This part closes the underside of a drone's motor pod and carries and cools the motor controller.

- Datum: the cover's inner face and centre.
- The pod's opening is 91.6 mm across. A ring with an 86 mm bore lies on the inner face, with M3 threads on a 41 mm radius at 0°, 120° and 240°, in lugs 7 mm wide that reach in to a radius of 37.5 mm.
- The controller is a 72 mm round board with its underside 3.5 mm above the datum and three 3.2 mm holes on a 31.5 mm radius at 60°, 180° and 300°.
- Its transistors give off their heat underneath, on a strip of 9 × 40 mm centred at x = 14.5, through a soft pad 1 mm thick that wants 0.15 mm of squeeze.
- At least 1,000 mm² of air inlet; the motor draws air up through the pod.
- A lens with a 14.9 mm body and an 18 mm flange sits in the centre.
- Rain and grit from below. 360 a year.

The cover is the controller's heat sink, so it is aluminium, milled from both sides in one piece with no joint in the heat's path.

A raised strip of 9 × 40 mm stands 2.65 mm high and leaves 0.85 mm for the pad. Through 360 mm² of pad at 6 W/mK that is only 0.4 K/W. Three fins on the outside, 2 mm thick and 3 mm high, lie below and beside the strip.

Bosses 3.5 mm high are tapped M3 for the board. The plate itself is 1.5 mm thick and 91 mm across, with 0.3 mm of play all round.

Air enters by three curved slots near the rim, between the screws, and two straight ones on the side away from the fins, 1,240 mm² in all. The rim slots stop 1.5 mm inside the ring's bore, so it does not choke them.

The slots are 4 and 5 mm wide and open, so the cover does not keep rain and grit off the live board, 3.5 mm above it. The board's designer is therefore asked for an acrylic conformal coating, 0.05 to 0.1 mm thick, on both faces and over the solder joints. It leaves bare the plugs' contacts, the strip that meets the pad and a 7 mm circle round each screw hole: on the bosses, 0.1 mm of coating would take up two thirds of the pad's 0.15 mm squeeze. Without this coating the drone must not fly in rain.

The part in FreeCAD (millimetres):

```python
"""Pod cover. Closes the pod and cools the speed controller"""

import math
import FreeCAD as App
import Part
from FreeCAD import Vector

CLEAR = {3: 3.4, 4: 4.5}  # clearance holes
COVER_D = 91
COVER_T = 1.5
COVER_SCREW_R = 41
FIN_XS, FIN_T, FIN_H, FIN_R = (12, 19.5, 27), 2, 3, 36
VENTS, VENT_W = [(-14, 36), (-21, 32)], 4  # x and length
RIM_VENT_R, RIM_VENT_W, RIM_VENT_ARC = 39, 5, 90  # between the cover's screws
LENS_D = 15
ESC_LIFT = 3.5  # to the board's bare seats; coating there would take up the pad's squeeze
ESC_SCREW_R = 31.5
ESC_BOSS_D = 7
ESC_SCREW_ANGLES = (60, 180, 300)
ESC_PAD, ESC_PAD_X, ESC_PAD_SQUEEZE = (9, 40, 1), 14.5, 0.15


def polar(radius, angles):
    return [Vector(radius * math.cos(math.radians(a)), radius * math.sin(math.radians(a)), 0) for a in angles]


def spaced(count, start=0):
    return [start + 360 / count * k for k in range(count)]


COVER_SCREWS = polar(COVER_SCREW_R, spaced(3))
ESC_SCREWS = polar(ESC_SCREW_R, ESC_SCREW_ANGLES)
ESC_PAD_Z = ESC_LIFT - ESC_PAD[2] + ESC_PAD_SQUEEZE


def face(*curves):
    return Part.Face(Part.Wire([c.toShape() for c in curves]))


def slot(x, length, width):
    """Slot along y, centred on (x, 0)"""
    r = width / 2
    y = length / 2 - r
    return face(
        Part.LineSegment(Vector(x + r, -y, 0), Vector(x + r, y, 0)),
        Part.Arc(Vector(x + r, y, 0), Vector(x, y + r, 0), Vector(x - r, y, 0)),
        Part.LineSegment(Vector(x - r, y, 0), Vector(x - r, -y, 0)),
        Part.Arc(Vector(x - r, -y, 0), Vector(x, -y - r, 0), Vector(x + r, -y, 0)),
    )


def hole(radius, at):
    """Cutter that reaches past both sides of the cover"""
    below = COVER_T + FIN_H + 1
    return Part.makeCylinder(radius, below + ESC_LIFT + 1, at - Vector(0, 0, below))


def cover_fins():
    return [
        slot(x, round(2 * math.sqrt(FIN_R**2 - x**2)), FIN_T).extrude(Vector(0, 0, -COVER_T - FIN_H))
        for x in FIN_XS
    ]


def cover_plateau():
    width, length = ESC_PAD[:2]
    plateau = Part.makeBox(width, length, ESC_PAD_Z, Vector(ESC_PAD_X - width / 2, -length / 2, 0))
    corners = [e for e in plateau.Edges if e.BoundBox.ZLength > ESC_PAD_Z / 2]
    return plateau.makeFillet(1, corners)


def cover_rim_vents():
    vents = []
    r = RIM_VENT_W / 2
    for middle in spaced(len(COVER_SCREWS), 180 / len(COVER_SCREWS)):
        first, last = middle - RIM_VENT_ARC / 2, middle + RIM_VENT_ARC / 2
        outer = polar(RIM_VENT_R + r, (first, middle, last))
        inner = polar(RIM_VENT_R - r, (first, middle, last))
        start, end = polar(RIM_VENT_R, (first, last))
        back, ahead = polar(r, (first - 90, last + 90))
        vent = face(
            Part.Arc(*outer),
            Part.Arc(outer[2], end + ahead, inner[2]),
            Part.Arc(inner[2], inner[1], inner[0]),
            Part.Arc(inner[0], start + back, outer[0]),
        )
        vents.append(vent.extrude(Vector(0, 0, -COVER_T)))
    return vents


cover = Part.makeCylinder(COVER_D / 2, COVER_T, Vector(0, 0, -COVER_T))
bosses = [Part.makeCylinder(ESC_BOSS_D / 2, ESC_LIFT, p) for p in ESC_SCREWS]
cover = cover.multiFuse(cover_fins() + [cover_plateau()] + bosses).removeSplitter()

cuts = [hole(1.5, p) for p in ESC_SCREWS]
cuts += [hole(CLEAR[3] / 2, p) for p in COVER_SCREWS]
cuts.append(hole(LENS_D / 2, Vector(0, 0, 0)))
cuts += [slot(x, length, VENT_W).extrude(Vector(0, 0, -COVER_T)) for x, length in VENTS]
cuts += cover_rim_vents()
cover = cover.cut(cuts).removeSplitter()

result = cover
Part.show(result)
```
